- Lower left side member of a hinged knee brace. With a separate inner cheek it forms the hinge's fork.
- Datum: knee axis and the fork's midplane. An 8 mm post lies on the axis; the fork's slot is 7.8 mm wide.
- Inner cheek: 7 mm thick, with a recess 28.4 x 14.4 x 3.6 mm centred 57 mm below the axis and M4 holes at 49 and 65 mm.
- Two stops, each with three dogs 3 mm deep at 15° pitch. Front dogs: rim radius 35 mm, 45° to 120° forward of the thigh line. Rear dogs: radius 37 mm, from 2° forward to 148° behind. Their guide ears enter the cheek by 1.6 mm. Each stop slides on a steel arm 6 mm wide, which turns about the post and enters a cheek by 0.5 mm.
- Strap carrier: channel 36.4 mm wide, 68 mm long, centred 109 mm below, seated 8.5 mm toward the leg, with M3 screws at 80 and 138 mm.
- Ankle carrier: tongue 5 x 25.6 x 40 mm, 29.6 mm deep at its root, entering 226 mm below, its midplane 10.2 mm toward the leg. It has an M3 screw at 194 mm and a sprung barb on its front edge at 209 to 218 mm.
- Load: 35 N m, about 1,000 N at a stop.
- 20 a year, worn against clothing.

The bar must join a toothed cheek, a spacer, a carrier seat and a socket that lie at different depths. Solid printed PETG makes them one piece, so the outer cheek needs no joint.

- The cheek is 7 mm thick and prints flat on the bed, so its teeth bend along the layers. The bar is turned 40° to fit the bed.
- From 40 to 186 mm below the axis the bar runs in toward the leg at 6°. It is straight again round the socket, so the socket lies midway between the faces.
- A 28 x 14 mm key fills the inner cheek's recess with 0.2 mm clearance all round and passes on its half of the moment. For this the lap must be glued with epoxy, which fills the key's play; left dry, the outer cheek would take the load first.
- Pockets 24 mm wide save mass. At the strap carrier, 36 x 12.1 mm less 24 x 10.3 mm leaves a modulus of about 1,960 mm³: 35,000 / 1,960 = 18 MPa.
- The end deepens to 42 mm behind the socket, where the tongue is deepest.
- The post's bore is drilled to 8.2 mm.

The part in CadQuery (millimetres):

```python
"""Left calf bar. It is drawn as a right one about the knee axis and the fork's midplane: X toward the thigh, Y toward the kneecap, Z away from the leg.
At the end it is turned for the bed and mirrored, so that Z points toward the leg."""

import math
import cadquery as cq

FLEXION = 120
FIT, PLAY, SLIDE = 0.2, 0.3, 0.5  # clearance: pushed together, moving, and sliding on a rough face
EDGE = 0.6  # chamfer on handled edges
CORNER = 1.2  # radius of corners that stand out
LEAD = 0.4  # lead-in of bores and pockets
BAR_W = 36
THIGH_L, THIGH_T = 170, 7
BLEND_R = 8
CALF_L, CALF_T = 226, 11
BED_ANGLE = 40  # the calf bars lie from corner to corner of the printer's bed
TOE_IN, TOE_FROM = 6, 40  # the calf bars run in toward the leg from here on
TOE_TO = 186  # from here they run straight again, so that the socket lies midway between their faces
CORE_W, CORE_FLOOR, CORE_WALL = 24, 1.8, 3  # pockets under the inner carriers and in the calf bars' outer faces
CHEEK_R, CHEEK_T, SLOT = 35, 7, 7.8
SLOT_END = 42
SLOT_ROUND = 1.5
TAIL_FRONT, TAIL_TO, TAIL_R = 21.5, 60, 3  # the cheeks' front edge leaves the last tooth at this height, with this radius, and falls to the bar's width there
PITCH, TOOTH_W, NOTCH_DEPTH = 15, 4.2, 3
NOTCH_R = 1.6  # root radius of the teeth
FRONT_NOTCHES = range(45, 136, PITCH)  # in degrees from the thigh bar
STRAIGHT_AT = 90  # the front stop ends the straightening at 0 degrees from here
FRONT_SETTINGS = (-2 * PITCH, PITCH)  # its swing: straightening ends at 30, 15, 0 or -15 degrees
LOCK_AT = -28  # the rear stop allows no bending from here, and 15 degrees more for each of its eight further teeth
HUB_R = 16.5
CHEEK_POCKET = (-12, 42, 28)  # from and to these angles and out to this radius, where no stop runs
KEY_AT, KEY_L, KEY_W, KEY_H, KEY_R = -57, 28, 14, 3.6, 3  # key that carries the inner cheek's half of the moment
CHEEK_SCREWS = (KEY_AT + 8, KEY_AT - 8)
SPACER_POCKET, SPACER_POCKET_AT = (26, 7), (-59, 12)  # on either side of the key
POST_D = 8
FRONT = (CHEEK_R, 0)  # rim and skew of a row of notches
REAR = (37, PITCH)  # its dogs stand a pitch toward the thigh, so that wide open it needs no throat in the cheeks' tails
LIFT = 3.9  # pull that frees the dogs
STEM_W = 10
STEM_AT = 3  # stem, spring and arm lie so far aside from the thigh bar, which leaves its neck whole
EAR_TO, EAR_H = 22, 1.6  # ears of the stem, which guide it on the arm and run in the cheeks' tracks
SPRING_FROM = 19.6
SPRING_L = 10.4
ARM_T = 0.8
ARM_W = 6
ARM_EYE_R = 8
ARM_GAP = 0.1  # between the head, the arms' eyes, which are its thrust washers, and the cheeks
OVERSWING = 1  # degrees that a stop swings past its last tooth
INNER_STRAP_AT = 109  # either side of the pivot
CARRIER_L = 68
CARRIER_ROUND = 6
CARRIER_SCREWS = (-29, 29)
PLUG_L, PLUG_WINDOW, PLUG_SWELL, PLUG_RUN_IN, PLUG_FULL = 40, 7.5, 6, 27, 10
TONGUE_T = 5
SOCKET_R = 0.8
MOUTH_CHAMFER = 1.6
SOCKET_WALL, REAR_WALL = 6, 4  # before and behind the tongue
WINDOW_L, SHOULDER_GAP = 11, 0.2
M3_L, M3_HEAD, M3_HOLE = 8, 6.72, 3.4  # ISO 10642, A2, with a nylon locking patch, in a heat-set insert
M3_INSERT_D, M3_INSERT_L = 4, 5
M4_INSERT_D, M4_INSERT_L = 5, 8
FORK = SLOT / 2 + CHEEK_T  # outer faces of the cheeks
TOE = math.tan(math.radians(TOE_IN))
OPEN_AT = LOCK_AT - FLEXION  # the rear stop in its last place
REAR_NOTCHES = range(OPEN_AT, LOCK_AT + 2 * PITCH + 1, PITCH)
FRONT_SWING = (FRONT_SETTINGS[0] - OVERSWING, FRONT_SETTINGS[1] + OVERSWING)
REAR_SWING = (-OVERSWING, FLEXION + OVERSWING)
SEAT_AT = SPRING_FROM + SPRING_L  # the tab of an arm
POCKET_END = SEAT_AT + ARM_T + FIT
ARM_Z = THIGH_T / 2 + ARM_GAP  # an arm's inner face; the two arms of a hinge lie on either side of the head
STEM_FAR = STEM_AT + STEM_W / 2
BED_DEPTH = ARM_Z + ARM_T + ARM_GAP - SLOT / 2
POST_HOLE = POST_D + FIT
KEY_Z = -SLOT / 2 - KEY_H  # the inner cheek is clamped onto this face of the key
TONGUE_SCREW_AT = THIGH_L - INNER_STRAP_AT - CARRIER_SCREWS[1]  # on the thigh, one screw holds both carriers
CALF_END = FORK - (TOE_TO - TOE_FROM) * TOE  # outer face of the calf bar's end
CALF_SEAT = -8.5
CALF_SKIN = (CALF_T - TONGUE_T - SLIDE) / 2  # on each side of a socket
CALF_SOCKET = CALF_END - CALF_T + CALF_SKIN + TONGUE_T / 2


def polar(radius, degrees):
    return radius * math.cos(math.radians(degrees)), radius * math.sin(math.radians(degrees))


def turned(point, degrees):
    """A point mirrored in X and then turned about the pivot."""
    (x, y), (cos, sin) = point, polar(1, degrees)
    return x * cos + y * sin, x * sin - y * cos


def reach_to(point, degrees, y):
    """Where a line from the point in this direction comes to y."""
    return point[0] + (y - point[1]) / math.tan(math.radians(degrees)), y


def swung(body, degrees):
    """A body turned about the pivot."""
    return body.rotate((0, 0, 0), (0, 0, 1), degrees)


def bore(diameter, top, bottom):
    """The room of a through hole along Z with a lead-in at each end."""
    r = diameter / 2
    profile = [(0, bottom), (r + LEAD, bottom), (r, bottom + LEAD), (r, top - LEAD), (r + LEAD, top), (0, top)]
    return cq.Workplane("XZ").polyline(profile).close().revolve(360, (0, 0), (0, 1))


def insert_holes(diameter, length, places, face):
    """The room of heat-set inserts and of their screws' tips, in a face that looks toward the leg."""
    return cq.Workplane(origin=(0, 0, face)).pushPoints([(x, 0) for x in places]).circle(diameter / 2).extrude(length + 1)


def countersunk(x, face, depth):
    """The room of a countersunk M3 screw that comes from the leg's side."""
    head, hole = M3_HEAD / 2, M3_HOLE / 2
    profile = [(0, 0), (head, 0), (hole, head - hole), (hole, depth), (0, depth)]
    return cq.Workplane("XZ").polyline(profile).close().revolve(360, (0, 0), (0, 1)).translate((x, 0, face))


def round_off(body, radius, *corners):
    """Fillets the upright edges of the body that lie nearest to these points."""
    upright = body.edges("|Z").vals()
    nearest = [min(upright, key=lambda e: math.dist((e.Center().x, e.Center().y), corner)) for corner in corners]
    return body.newObject(nearest).fillet(radius)


def flank(row, u, side=1):
    """The point of a notch's flank, u from the pivot: side 1 takes the stop's load, and -1 lies opposite."""
    rim, skew = row
    return u, side * (rim * math.radians(PITCH / 2) - TOOTH_W / 2 - (rim - u) * math.tan(math.radians(PITCH + side * skew)))


def notch(row):
    """A notch on the X axis, between two teeth that widen to their roots."""
    root, mouth = row[0] - NOTCH_DEPTH, row[0] + 1
    corners = [flank(row, u, side) for u, side in ((root, -1), (mouth, -1), (mouth, 1), (root, 1))]
    return cq.Workplane().polyline(corners).close().extrude(BAR_W).faces("<X").edges("|Z").fillet(NOTCH_R)


def sector(start, end, reach, depth):
    return (
        cq.Workplane()
        .lineTo(*polar(reach, start))
        .threePointArc(polar(reach, (start + end) / 2), polar(reach, end))
        .close()
        .extrude(depth)
    )


def fan(start, end, reach, width, aside, depth):
    """What a bar of this width sweeps between two angles; it lies so far aside from its radius."""
    arm = cq.Workplane(origin=(0, aside, 0)).box(2 * reach, width, depth, centered=(False, True, False))
    return (
        sector(start, end, 2 * reach, depth)
        .union(swung(arm, start))
        .union(swung(arm, end))
        .intersect(cq.Workplane().circle(reach).extrude(depth))
    )


def cheek_outline(end):
    """A round cheek with its two rows of notches, and a tail to these corners. The tail's edges run on from the last notch of each row."""
    first, last = FRONT_NOTCHES[-1], REAR_NOTCHES[0]
    rim, skew = REAR
    tooth, root = turned(flank(FRONT, CHEEK_R + 1), first), turned(flank(REAR, rim - NOTCH_DEPTH), last)
    shoulder, flare = reach_to(tooth, first - PITCH, TAIL_FRONT), reach_to(root, last - PITCH - skew, -BAR_W / 2)
    above = [shoulder, tooth, (-CHEEK_R, CHEEK_R), (-CHEEK_R, TAIL_FRONT)]
    tail = [shoulder, (-CHEEK_R, TAIL_FRONT), (-TAIL_TO, BAR_W / 2), *end[::-1], flare, root]
    cheek = (
        cq.Workplane()
        .circle(CHEEK_R)
        .extrude(BAR_W)
        .union(sector(last, REAR_NOTCHES[-1], rim, BAR_W))
        .cut(cq.Workplane().polyline(above).close().extrude(BAR_W))
        .union(cq.Workplane().polyline(tail).close().extrude(BAR_W))
    )
    cheek = round_off(cheek, TAIL_R, shoulder)
    cheek = round_off(cheek, CORNER, *end[-2:])
    front, rear = notch(FRONT), notch(REAR).mirror("XZ")
    for angle in FRONT_NOTCHES[:-1]:
        cheek = cheek.cut(swung(front, angle))
    for angle in REAR_NOTCHES:
        cheek = cheek.cut(swung(rear, angle))
    return cheek.translate((0, 0, -BAR_W / 2))


def stop_beds(face):
    """The room in a cheek's inner face: a shallow bed for each arm, a track for each stem's ears, whose walls end its lift and its swing, and a pocket between them."""
    swings = [(middle + swing[0], middle + swing[1], aside) for middle, swing, aside in ((STRAIGHT_AT, FRONT_SWING, STEM_AT), (OPEN_AT, REAR_SWING, -STEM_AT))]
    track_depth = EAR_H + PLAY
    hub = cq.Workplane().circle(HUB_R).extrude(track_depth)
    room = cq.Workplane().circle(ARM_EYE_R + 2 * FIT).extrude(BED_DEPTH)
    for start, end, aside in swings:
        bed = fan(start, end, math.hypot(POCKET_END, STEM_AT + ARM_W / 2), ARM_W + 2 * PLAY, aside, BED_DEPTH)
        track = fan(start, end, math.hypot(EAR_TO + LIFT, STEM_FAR), STEM_W, aside, track_depth).cut(hub)
        room = room.union(bed).union(track)
    start, end, far = CHEEK_POCKET
    near, middle = ARM_EYE_R + CORE_WALL + 1, (start + end) / 2
    pocket = (
        cq.Workplane()
        .moveTo(*polar(near, start))
        .lineTo(*polar(far, start))
        .threePointArc(polar(far, middle), polar(far, end))
        .lineTo(*polar(near, end))
        .threePointArc(polar(near, middle), polar(near, start))
        .close()
        .extrude(CHEEK_T - CORE_FLOOR)
        .edges("|Z")
        .fillet(2 * CORNER)
    )
    return room.union(pocket).translate((0, 0, face))


def tongue_room(bottom, high):
    """The room of an end carrier's tongue, wide at its root."""
    front, rear, tip = BAR_W / 2 - SOCKET_WALL, REAR_WALL - BAR_W / 2, -PLUG_L - 2 * FIT
    knees = [(-PLUG_RUN_IN, rear), (-PLUG_FULL, -front - PLUG_SWELL)]
    outline = [(SHOULDER_GAP, front), (tip, front), (tip, rear), *knees, (SHOULDER_GAP, -front - PLUG_SWELL)]
    tongue = cq.Workplane(origin=(0, 0, bottom)).polyline(outline).close().extrude(high)
    return round_off(tongue, BLEND_R, *knees).edges("not(|Y or |Z)").fillet(SOCKET_R)


def socket(mouth, middle, grip):
    """The room of an end carrier's tongue, of its catch window and of its screw; mouth: X of the bar's end; middle: Z of the tongue, which lies on the inner skin; grip: from there to the screw's head."""
    high, inner = TONGUE_T + SLIDE, -TONGUE_T / 2
    window = (
        cq.Workplane(origin=(-PLUG_WINDOW - WINDOW_L, 0, inner))
        .box(WINDOW_L, BAR_W, high, centered=False)
        .edges("|Y")
        .fillet(CORNER)
    )
    wide = BAR_W + PLUG_SWELL - 2 * SOCKET_WALL + 2 * MOUTH_CHAMFER
    deep = MOUTH_CHAMFER + SOCKET_R
    funnel = (
        cq.Workplane(origin=(0, -PLUG_SWELL / 2, inner))
        .polyline([(0, -wide / 2), (0, wide / 2), (-deep, wide / 2 - deep), (-deep, deep - wide / 2)])
        .close()
        .extrude(high)
    )
    lead_in = (
        cq.Workplane("YZ", origin=(0, -PLUG_SWELL / 2, SLIDE / 2))
        .rect(wide, high + 2 * LEAD)
        .extrude(-LEAD, taper=45)
    )
    return (
        tongue_room(inner, high)
        .union(window)
        .union(funnel)
        .union(lead_in)
        .union(countersunk(-TONGUE_SCREW_AT, inner - grip, M3_L + 1))
        .mirror("YZ")
        .translate((mouth, 0, middle))
    )


def core(start, end, mouth, floor):
    """The room of a pocket in a bar, between two X and within the fork's thickness; mouth: Z where it opens; floor: Z of its floor where the bar begins to toe in."""
    start, end = start + CORE_WALL, end - CORE_WALL
    profile = [(start, mouth), (end, mouth), (end, floor + (end + TOE_FROM) * TOE), (start, floor + (start + TOE_FROM) * TOE)]
    return (
        cq.Workplane("XZ", origin=(0, CORE_W / 2, 0))
        .polyline(profile)
        .close()
        .extrude(CORE_W)
        .edges("|Z")
        .fillet(CARRIER_ROUND)
        .intersect(cq.Workplane().box(2 * CALF_L, BAR_W, 2 * FORK))
    )


seat_from, seat_to = INNER_STRAP_AT - CARRIER_L / 2, INNER_STRAP_AT + CARRIER_L / 2 + FIT
spacer, step_to = -SLOT / 2, seat_to + BLEND_R

# cheek, bar toed in, seat of the carrier, and spacer of the fork
profile = [
    (CHEEK_R + 1, FORK), (-TOE_FROM, FORK), (-TOE_TO, CALF_END), (-CALF_L - 1, CALF_END), (-CALF_L - 1, CALF_END - CALF_T), (-TOE_TO, CALF_END - CALF_T),
    (-step_to, FORK - (step_to - TOE_FROM) * TOE - CALF_T), (-seat_to, CALF_SEAT), (-seat_from, CALF_SEAT), (-seat_from, spacer),
    (-SLOT_END, spacer), (-SLOT_END, -spacer), (CHEEK_R + 1, -spacer),
]
slot_round = cq.Workplane("XZ", origin=(-SLOT_END, 0, 0)).ellipse(SLOT_ROUND, SLOT / 2 - LEAD).extrude(2 * CHEEK_R)
# the corners of the bar's outline round its socket, from the rear edge to the front one
bar_end = [
    (PLUG_RUN_IN - CALF_L, -BAR_W / 2),
    (PLUG_FULL - CALF_L, -BAR_W / 2 - PLUG_SWELL),
    (-CALF_L, -BAR_W / 2 - PLUG_SWELL),
    (-CALF_L, BAR_W / 2),
]
bar = (
    cq.Workplane("XZ")
    .polyline(profile)
    .close()
    .extrude(2 * CHEEK_R)
    .cut(slot_round)
    .mirror("XZ", union=True)
    .intersect(cheek_outline(bar_end))
)

# the straight edges that run along the front and the back of the bar
bar = (
    bar.edges("%LINE")
    .filter(lambda e: abs(abs(e.Center().y) - BAR_W / 2) < 0.01 and e.BoundingBox().xlen > CARRIER_L / 2)
    .chamfer(EDGE)
)

key = (
    cq.Workplane(origin=(KEY_AT, 0, spacer))
    .rect(KEY_L, KEY_W)
    .extrude(-KEY_H)
    .edges("|Z")
    .fillet(KEY_R)
    .faces("<Z")
    .edges()
    .chamfer(LEAD)
)
spacer_pockets = (
    cq.Workplane(origin=(0, 0, spacer))
    .pushPoints([(SPACER_POCKET_AT[0], way * SPACER_POCKET_AT[1]) for way in (1, -1)])
    .slot2D(*SPACER_POCKET)
    .extrude(SLOT)
)
bar = (
    bar.union(key)
    .cut(spacer_pockets)
    .cut(stop_beds(SLOT / 2))
    .cut(bore(POST_HOLE, FORK, SLOT / 2 + BED_DEPTH))
)

low, high = (x - INNER_STRAP_AT for x in CARRIER_SCREWS)
floor = CORE_FLOOR * math.hypot(1, TOE)  # measured along Z
bar = (
    bar.cut(socket(-CALF_L, CALF_SOCKET, CALF_SKIN))
    .cut(insert_holes(M3_INSERT_D, M3_INSERT_L, (low, high), CALF_SEAT))
    .cut(core(low + M3_INSERT_D / 2, high - M3_INSERT_D / 2, CALF_SEAT, FORK - floor))
    .cut(core(-TOE_TO, CORE_WALL - step_to, FORK, FORK - CALF_T + floor))
    .cut(insert_holes(M4_INSERT_D, M4_INSERT_L, CHEEK_SCREWS, KEY_Z))
)

result = swung(bar, BED_ANGLE).mirror("XY")
```
